PCR plates stick in their wells. Two levers, one at each end of the plate, prise it up when the machine's lid swings past upright. Distances in mm from the pivot, a 5 mm shoulder screw:

- The plate's skirt lies over the lever from 35 to 118 ahead, just over 5 above the pivot. Raise it by 2 or more everywhere.
- The arm lies in a trough 4.4 wide at its top and 4.1 at its floor, whose long edges are rounded 0.5. The trough's floor is 2.7 below the pivot at 27 ahead and rises to 0.3 below at 118; the lever may rest on it.
- It enters the trough over a wall 23 to 25 ahead, whose top is 1.8 above the pivot.
- A flat cam waits 24 above the pivot, 37 behind it. It tilts 18.5 degrees, rear side down, and drops about 2 there.
- A return spring of 5 bore stands 10 ahead, under a ceiling 16.5 above; its fitted length is 11.5.
- Load: 12.5 N, at worst at the far end. Wet, wiped with bleach.
- 2,000 a year.

The cam's small drop has to become lift along the whole skirt. With a tail 37 mm behind the pivot that ends 0.2 mm under the waiting cam, the lever turns 3.9 degrees without play at the pivot. Under load the 5.2 mm bore settles 0.1 mm onto the 5 mm screw and the turn falls to 3.7 degrees, which gives 2.1 mm at 35 mm and 7.5 mm at the tip. The gap can't be much wider: at 0.4 mm the settled lever turns only 3.3 degrees and lifts 1.9 mm at 35 mm, 0.1 mm too little.

It is a flat profile, laser-cut from 3 mm hard stainless 301, with 0.7 mm free on each side at the trough's top and 0.1 mm at the foot before it meets the floor's rounded edges. The arm steps up 4 mm in a hump to cross the wall, with 0.4 mm clearance, and drops again so that its top lies at 5 mm under the skirt. Over the wall it is still 6.8 mm deep: 12.5 N x 96 mm on 3 x 6.8²/6 mm³ gives 52 MPa, far below the strength of hard 301.

The tail ends in a 2.5 mm radius, tumbled smooth, because the cam slides on it. A foot at the tip rests on the trough's floor and sets the rest position, with 0.2 mm between tail and cam. A small tang centres the spring.

CAD program (CadQuery, mm):

```python
"""Lift lever. Its pivot is the origin, and ahead is -x: the long arm lies under the plate's skirt, its hump over the trough's wall, the tail under the cam.
The constants give places in the machine, where the pivot is at PIVOT (x, z)."""

from math import radians, tan
import cadquery as cq

TROUGH_X = (-47.5, 47)
TROUGH_Z = 91.3
TROUGH_FALL = 1.5
DRAIN_X = 44.5
HINGE_Z = 130
KNUCKLE_R = 12
PIVOT = (72, 94)
LEVER_T = 3
LEVER_TOP = 99
LEVER_TIP_X = -46
TAIL_X = 109
LEVER_SPRING_X = 62
TAIL_GAP = 0.2  # a wider gap costs lift, and the pivot's play takes its share too
LEVER_DEPTH = 6.8
LEVER_HUMP = 4
LEVER_BORE = 5.2


tip, tail, spring, sill = (x - PIVOT[0] for x in (LEVER_TIP_X, TAIL_X, LEVER_SPRING_X, TROUGH_X[1]))
top, head = LEVER_TOP - PIVOT[1], HINGE_Z - KNUCKLE_R - TAIL_GAP - PIVOT[1]
low, high = top - LEVER_DEPTH, top + LEVER_HUMP
foot = [(tip + u, TROUGH_Z - PIVOT[1] + (DRAIN_X - LEVER_TIP_X - u) * tan(radians(TROUGH_FALL))) for u in (0, 3)]
outline = [
    (tip, top), *foot, (tip + 5, 0.6), (sill - 5, low), (sill - 0.5, low + LEVER_HUMP), (sill + 3, low + LEVER_HUMP), (-10, -8.3),
    (tail + 2.5, -8.3), (tail + 2.5, head - 2.5), (tail - 2.5, head - 2.5), (tail - 4.5, -1.3), (11, -1.3), (5, top),
    (spring - 3.5, top), (spring - 7.5, high), (sill - 3.5, high), (sill - 8, top),
]

lever = (
    cq.Workplane("XZ")
    .polyline(outline)
    .close()
    .extrude(LEVER_T / 2, both=True)
    .edges(
        cq.selectors.NearestToPointSelector((tip, 0, top))
        + cq.selectors.NearestToPointSelector((tail + 2.5, 0, -8.3))
        + cq.selectors.NearestToPointSelector((tail - 4.5, 0, -1.3))
    )
    .fillet(2)
)
nose = cq.Workplane("XZ").center(tail, head - 2.5).circle(2.5).extrude(LEVER_T / 2, both=True)
# tang inside the spring
tang = cq.Workplane("XZ").center(spring, (top + 3.5) / 2).rect(2 * 1.7, top + 3.5).extrude(LEVER_T / 2, both=True)
bore = cq.Workplane("XZ").circle(LEVER_BORE / 2).extrude(LEVER_T, both=True)

result = lever.union(nose).union(tang).cut(bore)
```
